A pressure cooker's regulating weight sits loosely over a vent tube. This small spring keeps steam from throwing it off, yet lets the cook pull it off for cleaning. Heights are from the weight's underside, at rest.

- The weight's bore is 11.5 mm across. A groove in it, 15.6 mm across, runs from 1.5 to 2.8 mm.
- The tube's neck is 6.5 mm across up to 1.8 mm. From there a 15° ramp widens it to a head of 8.5 mm, reached at 5.5 mm.
- At rest the spring must not touch the neck, as friction would upset the opening pressure.
- It must stop the weight after 2 to 3 mm of lift. The steam's throw is about 1 mJ.
- It goes in through the bore's mouth by hand.
- Steam at 120 °C. 200,000 a year.

A round ring would fill either the groove or the neck. A triangle does both jobs: its corners sit in the groove and its sides cross the bore. It is bent from 0.7 mm stainless 301 spring wire, with two bends and an open third corner, so it can be wound in end first.

The corners reach 14.7 mm across, well past the 11.5 mm bore, with room left to spread. The sides leave a 7.8 mm circle free, so the wire hangs clear of the 6.5 mm neck by about 0.6 mm when centred. It lies loose, though, and can slide about 0.7 mm towards its open corner, so a side may touch the tube. The groove can't press it there, and the spring weighs only 0.1 g against the weight's 98 g, so the friction is at most about a thousandth of the load on the valve. Still, the brief allows no touch, so as drawn the spring misses it. Both ends must become 0.3 mm longer (SPRING_LEG 10.5): they then meet the groove after 0.45 mm of slide, and the side stays about 0.16 mm clear of the tube.

When the weight lifts 2.3 mm, the three sides meet the ramp below the head. To go further each must spread 0.35 mm. I estimate 2.4 mJ for that, more than twice the steam's throw, and a pull of 5 to 46 N depending on grease; both need testing.

The bends have an inside radius of 1.15 mm, over one and a half wire thicknesses.

CAD program (FreeCAD, mm):

```python
"""Retaining spring. An open three-cornered ring: it is wound end first into the weight's groove and lies loose there; its sides spread over the tube's head and close again round the neck. The origin is the ring's centre at the middle of the wire, 1.85 mm above the weight's underside."""

from math import cos, radians, sin, tan
import FreeCAD as App
import Part
from FreeCAD import Vector

WIRE_D, SPRING_R, SPRING_BEND_R, SPRING_LEG = 0.7, 4.25, 1.5, 10.2


def slope(angle):
    return tan(radians(angle))


SPRING_SIDE = 2 * (SPRING_R - SPRING_BEND_R) * slope(60)
SPRING_HEADING = Vector(-sin(radians(60)), cos(radians(60)), 0)
SPRING_START = (
    Vector(cos(radians(60)), sin(radians(60)), 0) * SPRING_R
    + SPRING_HEADING * (SPRING_SIDE / 2 - SPRING_LEG)
)

bend_x, bend_y = SPRING_BEND_R * (1 + cos(radians(60))), SPRING_BEND_R * sin(radians(60))

# Corners of the path, and the middle of each bend
p1 = SPRING_START + SPRING_HEADING * SPRING_LEG
p2 = p1 + Vector(-bend_x, -bend_y, 0)
p3 = p2 + Vector(0, -SPRING_SIDE, 0)
p4 = p3 + Vector(bend_x, -bend_y, 0)
p5 = p4 + Vector(cos(radians(30)), sin(radians(30)), 0) * SPRING_LEG
mid_x = SPRING_BEND_R - SPRING_R + SPRING_BEND_R * cos(radians(120))
mid_y = SPRING_SIDE / 2 + SPRING_BEND_R * sin(radians(120))

path = Part.Wire([
    Part.LineSegment(SPRING_START, p1).toShape(),
    Part.Arc(p1, Vector(mid_x, mid_y, 0), p2).toShape(),
    Part.LineSegment(p2, p3).toShape(),
    Part.Arc(p3, Vector(mid_x, -mid_y, 0), p4).toShape(),
    Part.LineSegment(p4, p5).toShape(),
])

profile = Part.Wire(Part.makeCircle(WIRE_D / 2, SPRING_START, SPRING_HEADING))
spring = path.makePipeShell([profile], True, False)

result = spring
Part.show(result)
```
